An aluminium transport tube, which later slides over a finished screw journal, needs its front end shut against dirt. Measured from that end, the tube has a 33.5 counterbore 1 deep, then a 30.2 bore with a 31.0 groove from 7 to 10. Balls and seals pass over the tube's outside, so nothing may stand out past its end or rim. The closure is pushed in by hand, carries no load beyond handling, and is needed 3,000 times a year.

Pushing in by hand and staying put calls for a soft snap fit, so I mould it in low-density polyethylene. The head is 33.3 across and 0.7 thick at its rim, 0.9 in the middle, and its face lies 0.3 inside the tube's end when pushed home.

Behind it a hollow skirt, whose wall thins from 1.2 at the head to just under 1 at the barb, carries a barb of 30.8. Passing the 30.2 bore squeezes the barb by 0.3 on the radius, about 2%, which this plastic takes easily. It opens again in the groove, with its ledge at 7.1, just behind the groove's edge. That leaves 0.1 of play, by which a flush head would come out past the tube's end, where nothing may stand out. So I set the head's outer face 0.3 inside the end: it stays 0.2 inside with the play taken up, and comes no further than flush if the groove's edge is turned 0.2 too near the end. The skirt's end narrows below the bore to lead it in.

The neck between head and barb is an undercut from both ends, so the mould needs two slides there.

The model, in FreeCAD:

```python
"""Sleeve bung. Snaps into the sleeve's front end, just inside its rim. The skirt tapers to lead it in."""

from math import radians, tan
import FreeCAD as App
import Part
from FreeCAD import Vector

DRAFT = 1
CAP_EDGE = 0.5
BUNG_D = 33.5
SLEEVE_BORE, BUNG_HEAD, BUNG_L, BUNG_WALL, BUNG_PLAY = 30.2, 1, 10, 1.2, 0.1
BARB, BARB_AT, BARB_LAND = 0.4, 7, 0.5
BUNG_SUNK = 0.3  # keeps the head inside the sleeve's end when the barb's play is taken up


def lean(height):
    return height * tan(radians(DRAFT))


head, r = BUNG_D / 2 - BUNG_PLAY, SLEEVE_BORE / 2 - BUNG_PLAY
inner, ledge, tip = r - BUNG_WALL, BARB_AT + BUNG_PLAY, BUNG_L - 2 * BUNG_PLAY
points = [(0, -BUNG_SUNK), (head, -BUNG_SUNK), (head, -BUNG_HEAD), (r, -BUNG_HEAD), (r - lean(ledge), -ledge), (r + BARB, -ledge), (r + BARB, -ledge - BARB_LAND),
          (r - BARB / 4, -tip), (inner + lean(tip), -tip), (inner, -BUNG_WALL), (0, -BUNG_WALL), (0, -BUNG_SUNK)]
section = Part.Face(Part.makePolygon([Vector(x, 0, z) for x, z in points]))
bung = section.revolve(Vector(0, 0, 0), Vector(0, 0, 1), 360)

# the corner between the cap's underside and the skirt
corner = [e for e in bung.Edges if abs(e.CenterOfMass.z + BUNG_WALL) < 1e-4]
bung = bung.makeFillet(CAP_EDGE, corner)

result = bung
Part.show(result)
```
